- What it does: forms the upper face of the left panel of a target drone's V-tail, which stands at 45°.
- Datum: the panel's mid plane; s outward from the line where both panels' planes meet, y from the tail tip.
- Panel: symmetric section, 35 thick at s 110 (y 20 to 474), 15 at s 436 (y 86 to 272). A tip cap follows at s 436.
- Body: its axis lies at s 17, 17 mm above the plane on this face; radius 115 at y 155, 120 from y 230. The panel slides off along s, and the corner must be faired.
- Ribs at s 148, 210, 280 and 398; the lower skin meets it on the mid plane.
- Control surface: hinge line from (136, 116) to (395, 169), nose radius 9.7 to 7.9.
- Air load 4.3 kPa; skin up to 70 °C.
- 100 a year.

This face meets the body at a slant and off centre, so its root edge is a curve of its own. It is trimmed on the router to stand 0.3 mm off the body, which lets the panel slide free.

I form the skin from polycarbonate in a hollow tool, drawn down to 1.8 mm. Its widest span is 115 mm, between the ribs at 280 and 398. There 4.3 kPa bends it to about 9 MPa, well under the yield, which falls from 60 at room temperature to about 45 at 70 °C.

The fairing is part of the forming: a 12 mm radius along the middle of the root, shrinking to 3 mm at both ends so that it fades into the skin.

The rear edge lies 7 mm ahead of the hinge line. The control surface's nose is at least 7.9 mm in radius, so the lip overlaps it all along. The bay ends 3 mm beyond the surface, at s 398.

The model, in build123d:

```python
"""Left tail upper skin. x is the brief's s; z points down, so this upper face lies at negative z."""

import math
from collections import namedtuple
from functools import cache
from build123d import *

LENGTH = 3400
BODY_R = 120
TAIL_LINE = [(0, 0), (24, 8), (46, 22), (72, 45), (89, 70), (102, 100), (115, 155), (BODY_R, 230)]  # radius, y
NOSE_LINE = [(BODY_R, 2340), (114, 2550), (96, 2800), (65, 3060), (31, 3260), (4, LENGTH - 4)]
BUTT = 0.08
Panel = namedtuple("Panel", "root tip skin bond")
SKIN = 1.9
WING = Panel((110, 1724, 481, 68), (687, 847, 603, 20), SKIN, BUTT)
TAIL = Panel((110, 474, 20, 35), (436, 272, 86, 15), 1.8, 0.25)
NOSE_SET = 1.65  # the skin's inner face starts this far behind the leading edge
FOIL = 1.0585  # brings the section v - v^4 to half the thickness
STRAKE_SEAM_Y = 1477
STRAKE = [(STRAKE_SEAM_Y + 0.5, 272, 1), (1520, 257, 0.95), (2335, 114, 0.14)]  # y, x of the edge, share of the thickness
DIHEDRAL, TAIL_DROP = 45, 24  # the tail planes meet this far under the centre line
Blend = namedtuple("Blend", "radius rear full fade front")  # moulded into the skins, above and below: it grows from rear to full, and runs out from fade to front
BLENDS = {WING: Blend(20, 590, 760, 1400, 2270), TAIL: Blend(12, 112, 180, 400, 452)}
BLEND_END, BLEND_SINK, BLEND_TOP = 3, 0.1, 80  # its radius at both ends; how far its toe lies in the skin; its steepest slope in the tool
ROOT_GAP = 0.3
Surface = namedtuple("Surface", "panel pivot sweep inner outer hinges")
SWEEP = 11.5
RUDDERVATOR = Surface(TAIL, (71, 103), SWEEP, 136, 395, (186, 365))
END_GAP = 3
LIP = 7
EDGE_T = 1.2


def sin(angle):
    return math.sin(math.radians(angle))


def cos(angle):
    return math.cos(math.radians(angle))


def polar(r, angle):
    """A point of a cross-section, by its angle from the crown toward the right wing."""
    return r * sin(angle), r * cos(angle)


def steps(a, b, count):
    return [a + (b - a) * k / count for k in range(count + 1)]


def crowded(a, b, count):
    """Steps that are shorter toward both ends."""
    return [a + (b - a) * sin(angle) ** 2 for angle in steps(0, 90, count)]


def along_hinge(surface, s):
    return (s - surface.pivot[0]) / cos(surface.sweep)


def hinge_y(surface, s, ahead=0):
    return surface.pivot[1] + along_hinge(surface, s) * sin(surface.sweep) + ahead / cos(surface.sweep)


def brick(x, y, z):
    return Solid.make_box(x[1] - x[0], y[1] - y[0], z[1] - z[0], Plane((x[0], y[0], z[0])))


@cache
def hull_lines(inset=0):
    """Tail and nose of the body's outline (x is the radius), or of a face that lies inset under it."""
    tail = Edge.make_spline([Vector(p) for p in TAIL_LINE], [Vector(cos(16), sin(16)), Vector(0, 1)])
    nose = Edge.make_spline([Vector(p) for p in NOSE_LINE], [Vector(0, 1), Vector(-sin(13), cos(13))])
    if not inset:
        return tail, nose
    lines = []
    for line in (tail, nose):
        points = [line @ k + (line % k).rotate(Axis.Z, 90) * inset for k in steps(0, 1, 14)]
        points[0] = Vector(0, inset / cos(16)) if line is tail else points[0]
        lines.append(Edge.make_spline(points, [line % 0, line % 1]))
    return lines


@cache
def hull_point(y, inset=0):
    """Radius of the body at y, and the slope of its outline there."""
    if TAIL_LINE[-1][1] <= y <= NOSE_LINE[0][1]:
        return BODY_R - inset, 0
    line, low, high = hull_lines(inset)[y > NOSE_LINE[0][1]], 0, 1
    for _ in range(24):
        k = (low + high) / 2
        low, high = (k, high) if (line @ k).Y < y else (low, k)
    return (line @ k).X, math.degrees(math.atan2((line % k).X, (line % k).Y))


def section(panel, s):
    """Leading edge, trailing edge and thickness at s along the span."""
    share = (s - panel.root[0]) / (panel.tip[0] - panel.root[0])
    return [a + (b - a) * share for a, b in zip(panel.root[1:], panel.tip[1:])]


def half(panel, s, y, inside=False):
    """Height of the skin's outer or inner face above the chord plane."""
    lead, trail, thick = section(panel, s)
    lead -= NOSE_SET * inside
    v = math.sqrt(max(lead - y, 0) / (lead - trail))
    return FOIL * thick * (v - v**4) + EDGE_T / 2 * v**2 - panel.skin * inside


def foil(panel, s, way=1, inside=False, share=1):
    """The upper (1) or lower (-1) curve of the symmetric section, thickest at 40% of the chord."""
    lead, trail, thick = section(panel, s)
    lead -= NOSE_SET * inside
    poles = [(0, 0), (0, 1 / 4), (1 / 6, 1 / 2), (1 / 2, 3 / 4), (1, 0)]
    return Edge.make_bezier(*[(s, lead - (lead - trail) * u, way * (FOIL * thick * share * h + EDGE_T / 2 * u - panel.skin * inside)) for u, h in poles])


def closed(curve):
    nose, tail = curve @ 0, curve @ 1
    heel = Vector(tail.X, tail.Y, nose.Z)
    return Wire([curve, Edge.make_line(tail, heel), Edge.make_line(heel, nose)])


@cache
def panel_half(panel, way, inner, outer, inside=False):
    """What lies between the chord plane and a panel's skin."""
    return Solid.make_loft([closed(foil(panel, s, way, inside)) for s in (inner, outer)], ruled=True)


def strake_row(y):
    (y0, *a), (y1, *b) = STRAKE[:2] if y <= STRAKE[1][0] else STRAKE[1:]
    return [p + (q - p) * (y - y0) / (y1 - y0) for p, q in zip(a, b)]


def strake_points(y, inside=False):
    """(x, z) of the strake's section from its edge to inside the body: the wing's section at the seam, shrunk."""
    edge, share = strake_row(y)
    root, full = WING.root[0] - 10, STRAKE[0][1]
    return [(edge - inside * SKIN * share * 0.6 - (edge - root) * v**2, share * half(WING, full - (full - root) * v**2, STRAKE_SEAM_Y) * (v > 0) - inside * SKIN * 1.03) for v in steps(0, 1, 8)]


def strake_height(x, y, inside=False):
    points = strake_points(y, inside)
    curve, low, high = Edge.make_spline([Vector(p) for p in points], parameters=list(range(len(points)))), 0, 1
    for _ in range(20):
        k = (low + high) / 2
        low, high = (k, high) if (curve @ k).X > x else (low, k)
    return (curve @ k).Y


def skin_height(panel, s, y, inside=False):
    """Ahead of the seam, the wing goes on as the strake."""
    return strake_height(s, y, inside) if panel is WING and y > STRAKE_SEAM_Y + 10 else half(panel, s, y, inside)


def body_axis(panel, way):
    """Where the body's centre line lies in a panel's section; the upper (1) or lower (-1) skin is on top."""
    return Vector(0, 0) if panel is WING else Vector(TAIL_DROP * sin(DIHEDRAL), way * TAIL_DROP * cos(DIHEDRAL))


@cache
def blend_arc(panel, way, y, inside=False):
    """Centre and radius at y of the arc that touches body and skin, and the skin's slope under it. At its two ends it dips under the skin."""
    size, axis = BLENDS[panel], body_axis(panel, way)
    share = sin(90 * min((y - size.rear) / (size.full - size.rear), (size.front - y) / (size.front - size.fade), 1)) ** 2
    radius, dip = BLEND_END + (size.radius - BLEND_END) * share, BLEND_END * (1 - share) ** 16
    s, reach = BODY_R + axis.X, hull_point(y)[0] + radius
    for face in (False, False, False, False, inside):
        slope = math.degrees(math.atan(skin_height(panel, s - 0.5, y, face) - skin_height(panel, s + 0.5, y, face)))
        r = radius + panel.skin * face
        n = skin_height(panel, s, y, face) + r / cos(slope) - BLEND_SINK
        s = s if face else axis.X + math.sqrt(reach**2 - (n - axis.Y) ** 2)
    return Vector(s, n - dip), r, slope


def blended(panel, way, s, y, inside=False):
    """Height of a skin's outer or inner face near the root, with the blend."""
    flat = skin_height(panel, s, y, inside)
    if not BLENDS[panel].rear < y < BLENDS[panel].front:
        return flat
    centre, r, _ = blend_arc(panel, way, y, inside)
    return flat if s > centre.X else max(flat, centre.Y - math.sqrt(r**2 - min(centre.X - s, r * sin(BLEND_TOP)) ** 2))


@cache
def blend(panel, way, rear, front, inside=False):
    """What lies under the blend from rear to front: lofted through its arcs, with a ramp down inside the body."""
    sections = []
    for y in crowded(rear, front, 28):
        centre, r, slope = blend_arc(panel, way, y, inside)
        toe, middle, top = (centre - Vector(polar(r, angle)) for angle in steps(slope, BLEND_TOP, 2))
        corners = [toe, middle, top, top - Vector(8, 0), Vector(top.X - 70, -10), Vector(toe.X, -10), toe]
        corners = [Vector(p.X, y, way * p.Y) for p in corners]
        sections.append(Wire([Edge.make_three_point_arc(*corners[:3]), *Wire.make_polygon(corners[2:], close=False).edges()]))
    return Solid.make_loft(sections)


def panel_blend(panel, way, inside=False):
    return blend(panel, way, BLENDS[panel].rear, min(BLENDS[panel].front, STRAKE_SEAM_Y + 5), inside)


def root_line(panel, way, ys, gap):
    """(s, y) along which a skin is trimmed to the body; way is 1 for the upper skin."""
    axis, line = body_axis(panel, way), []
    for y in ys:
        low, high = axis.X + 80, axis.X + BODY_R + 10
        for _ in range(13):
            s = (low + high) / 2
            inner, outer = (max(blended(panel, way, s, y, inside), 0) for inside in (True, False))
            n = min(max(axis.Y, inner), outer)
            low, high = (s, high) if math.hypot(s - gap - axis.X, n - axis.Y) < hull_point(y)[0] else (low, s)
        line.append((high, y))
    return line


def skin_cuts(panel, way, front, surfaces):
    """What the router takes off a skin: the root, and the bay of the control surfaces."""
    inner, edge = panel.root[0] - 80, surfaces[-1].outer + END_GAP
    root = root_line(panel, way, crowded(hinge_y(surfaces[0], BODY_R) - 10, front, 32), ROOT_GAP)
    bay = [(inner, hinge_y(surfaces[0], inner, LIP))] + [(s.outer + END_GAP - (s is not surfaces[-1]), 0) for s in surfaces]
    bay[1:] = [(x, hinge_y(s, x, LIP)) for (x, _), s in zip(bay[1:], surfaces)]
    with BuildSketch() as cuts:
        Polygon(*bay[::-1], (inner, 0), (edge, 0), align=None)
        fillet(cuts.vertices().group_by(Axis.X)[-1].sort_by(Axis.Y)[-1], 3.2)
        with BuildLine():
            line = Spline(root)
            Polyline(line @ 1, (root[-1][0], front + 30), (inner, front + 30), (inner, root[0][1]), line @ 0)
        make_face()
    return cuts.sketch


@cache
def tail_cuts(way):
    return skin_cuts(TAIL, way, section(TAIL, 133)[0] + 2, [RUDDERVATOR])


def panel_skin(panel, way, cuts, front):
    root, tip = panel.root[0] - 10, panel.tip[0]
    with BuildPart() as part:
        add([panel_half(panel, way, root, tip - BUTT), panel_blend(panel, way)])
        add(brick((0, tip), (0, front), sorted((way * BUTT, way * BODY_R))), mode=Mode.INTERSECT)
        extrude(cuts.faces(), amount=BODY_R, dir=(0, 0, 1), both=True, mode=Mode.SUBTRACT)
        add(panel_half(panel, way, root - 1, tip + 1, True), mode=Mode.SUBTRACT)
        add(panel_blend(panel, way, True), mode=Mode.SUBTRACT)
    return part.part


def make_right_tail_upper_skin():
    return panel_skin(TAIL, 1, tail_cuts(1), TAIL.root[1] + 10)


result = mirror(make_right_tail_upper_skin(), Plane.XY)
```
